Fixed axle for two track wheels, one on each side of a steel beam. All stations are from the beam's middle, the same both ways.

1. The beam is 50 mm wide, as is the post on it that holds one axle in five; each has a round saddle of 35 mm. The joint must also place the axle sideways.
2. A hardened seal sleeve, 30 mm bore and 12.5 mm long, ends at 41. It goes on after the axle is in the beam.
3. Two 30205 bearings, 25 mm bore, have the backs of their cones at 41 and 78.5. The cones must slide on by hand.
4. An M16 x 1.5 self-locking flange nut, 19.1 mm high, sets the bearings from 78.5 outward.
5. The wheel's cap leaves room up to 101.
6. Worst load: 6.5 kN on one wheel, as far out as 82.

Yearly need: 2,000.

The axle is welded into its saddle, so it must be a steel that welds without trouble. That rules out hardening the seal's track on the axle itself; the separate sleeve does that job. I turn it from S355 bar, 200 mm long.

The middle is 35 mm thick, with a 40 mm collar on each side of the beam. The collars leave 0.3 mm a side and place the axle without a jig stop. Outside them come a 30.04 mm step, which grips the sleeve, and a 24.985 mm seat for the cones. The step ends 0.5 mm short of the sleeve's end, so the cone bears on the sleeve.

The seat stops 2.5 mm before the outer cone's back, so that the nut presses on the cone and not on the axle. The inner end of the seat is the weak section: 6.5 kN × 41.5 mm gives 176 MPa, half the yield.

CAD program (build123d, mm):

```python
"""Roller axle."""

from build123d import *

BEAM_W = 50
BEARING_BORE = 25
BEARING_T = 16.25
AXLE_SEAT_D = BEARING_BORE - 0.015  # g6: the cones stand still and slide on by hand
SHOULDER_W = 5
LEAD_IN, LEAD_L = 0.8, 2
SEAT_IN = 41  # back of the inner cone
SHOULDER_IN = SEAT_IN + BEARING_T
SHOULDER_OUT = SHOULDER_IN + SHOULDER_W
SEAT_OUT = SHOULDER_OUT + BEARING_T  # back of the outer cone
SLEEVE_BORE, SLEEVE_L, SLEEVE_PRESS = 30, 12.5, 0.04  # the seal runs on a hardened sleeve, pressed on after welding
SLEEVE_Y = SEAT_IN - SLEEVE_L
WAIST_D, WAIST_PLAY, AXLE_D = 35, 0.3, 40  # the waist lies in its saddle, and a collar each side places it
RELIEF_D, RELIEF_W = 13.7, 2.5
SEAT_END = SEAT_OUT - RELIEF_W  # short of the outer cone's back, so that the nut sets the bearings
AXLE_THREAD = 16
AXLE_END = 100


def half_section(*points):
    """The half section (radius, z) of a round piece, to revolve about Z."""
    with BuildSketch(Plane.XZ) as section:
        with BuildLine():
            Polyline(*points, close=True)
        make_face()
    return section.sketch


WAIST_END, STEP_D, STEP_END = BEAM_W / 2 + WAIST_PLAY, SLEEVE_BORE + SLEEVE_PRESS, SEAT_IN - 0.5  # the cone bears on the sleeve, not on the step
AXLE_PROFILE = [(WAIST_D / 2, 0), (WAIST_D / 2, WAIST_END), (AXLE_D / 2, WAIST_END), (AXLE_D / 2, SLEEVE_Y),
                (STEP_D / 2, SLEEVE_Y), (STEP_D / 2, STEP_END - LEAD_L), (STEP_D / 2 - LEAD_IN, STEP_END),
                (AXLE_SEAT_D / 2, STEP_END), (AXLE_SEAT_D / 2, SEAT_END - LEAD_L), (AXLE_SEAT_D / 2 - LEAD_IN, SEAT_END),
                (RELIEF_D / 2, SEAT_END), (RELIEF_D / 2, SEAT_OUT), (AXLE_THREAD / 2, SEAT_OUT),
                (AXLE_THREAD / 2, AXLE_END - 1), (AXLE_THREAD / 2 - 1, AXLE_END)]

with BuildPart() as axle:
    revolve(half_section((0, 0), *AXLE_PROFILE, (0, AXLE_END)), Axis.Z)
    mirror(about=Plane.XY)

result = axle.part
```
